People who share a microscope want to find their own eye spacing again. A scale on the binocular's hinge lets them do so.

- It sits on a flat round boss, 35.6 mm across, which is centred on the hinge and turns with the right eyepiece.
- Angles count anticlockwise from the direction of the right eyepiece, as the user sees it.
- The reading edge is the end of the left eyepiece's rim, 19.4 to 21.3 mm from the hinge axis and 1.5 mm below the top of the boss. It stands at 174° when the eyes are 48 mm apart, at 158° for 57 mm, and at 117° for 75 mm.
- Marks must survive daily wiping with 70% ethanol. Nothing loads the scale.
- A coarse reference is enough; no figures are asked for.
- 3,000 a year.

Nothing loads this disc, so it can be thin sheet: aluminium 5052, 1 mm thick, cut by laser. The same laser engraves the marks, which saves a printing step. Marks cut into the metal also outlast printed ones under ethanol. The disc is then painted.

It is 33 mm across and bonded to the 35.6 mm boss. The 1.3 mm rim left round it hides small errors in placing.

The marks are radial grooves 0.3 mm wide and 0.3 mm deep, from about 11.5 to 14.5 mm radius. Those at 165°, 150° and 135° lie within the swing of the reading edge and correspond to about 53, 61 and 68 mm between the eyes. Users remember a place at or between them. The other nine marks complete the pattern but are not passed by the edge. Three usable marks make a reminder, not a measuring scale.

The model, in OpenSCAD:

```openscad
// Spacing scale.

$fn = 96;

eps = 0.01;

scale_d = 33;
scale_t = 1;

tick_r1 = 11.5;
tick_r2 = 14.5;
tick_w = 0.3;
tick_depth = 0.3;
scale_ticks = [-15, 0, 15, 30, 45, 70, 110, 135, 150, 165, 180, 195];

module tick() {
    hull()
        for (r = [tick_r1, tick_r2])
            translate([r, 0])
                circle(d = tick_w);
}

difference() {
    cylinder(d = scale_d, h = scale_t, $fn = 192);

    translate([0, 0, scale_t - tick_depth])
        linear_extrude(height = tick_depth + eps)
            for (a = scale_ticks)
                rotate(a)
                    tick();
}
```
